- Links a torsion bar to a sprung wheel carrier, so that the two wheels of a robot resist a lean.
- Datum: the bar's axis.
- The bar is 8 mm round; its last 9 mm have two flats, 6 mm apart. The joint must have no play, and must come apart for service.
- The carrier has a 6 mm shoulder screw parallel to the bar, with 10 mm between its head and the carrier. As the wheel moves 25 mm up and down, the screw's distance from the bar changes from 87 to 95 mm.
- Torque: up to 22 N m, both ways.
- A brake drum passes 18 mm below the screw's axis.
- Left and right, 6,000 a year.

The flats are the hard spot. They are only 5.3 mm wide, and as a flat can push but not pull, only half of each carries the torque. Over 8 mm of lever 22 N m presses on their edges with 22,000 / (2 × 8 × 5.3² / 12) = about 590 MPa. Mild steel would yield and work loose, so the lever is 42CrMo4, quenched and tempered, which yields at 750 MPa or more.

A fork 6.1 mm wide slips over the flats, and an M4 screw across its mouth draws it shut, which takes out the play.

The other end is an open fork, also 6.1 mm wide, because the shoulder screw slides along it. The slot runs from 82 mm to the mouth at 102, and the screw uses 84 to 98.

The bar stock is 18 × 8 mm. Its thickness leaves 1 mm at each side under the screw's head, and its half-width of 9 mm clears the drum. Bending in the solid middle stays below 50 MPa. Both forks are milled in one setting, so they lie in line, and the lever fits either side.

The model, in CadQuery:

```python
"""Anti-roll lever. A screw draws the fork at its short end shut on the bar's flats, about z; the fork at its long end runs on the carrier's shoulder screw."""

import cadquery as cq

CLEAR = {3: 3.4, 4: 4.5, 5: 5.5, 6: 6.6, 8: 9}  # ISO 273 clearance holes
ROLL_FLATS = 6
SHOULDER_SCREW = (6, 10, 5, 9.5)  # ISO 7379: the shoulder's diameter and length, then the thread's
LEVER_BAR, LEVER_TAIL, LEVER_L, LEVER_SLOTS, LEVER_SCREW = (18, 8), 12, 102, (9, 85), 6.5  # lengths count from the bar

LEVER_FORKS = [(-LEVER_TAIL, LEVER_SLOTS[0], ROLL_FLATS + 0.1), (LEVER_L, LEVER_SLOTS[1], SHOULDER_SCREW[0] + 0.1)]  # mouth, middle of the round end, width

w, t = LEVER_BAR
lever = (
    cq.Workplane("XY", origin=(-LEVER_TAIL, 0, 0))
    .box(LEVER_TAIL + LEVER_L, w, t, centered=(False, True, True))
)
for mouth, middle, wide in LEVER_FORKS:
    lever = lever.cut(
        cq.Workplane("XY", origin=(mouth, 0, 0))
        .slot2D(2 * abs(middle - mouth) + wide, wide)
        .extrude(t / 2, both=True)
    )

screw = cq.Workplane("XZ", origin=(-LEVER_SCREW, 0, 0))
lever = lever.cut(screw.circle(CLEAR[4] / 2).extrude(-w))
lever = lever.cut(screw.circle(4 / 2).extrude(w))

result = lever
```
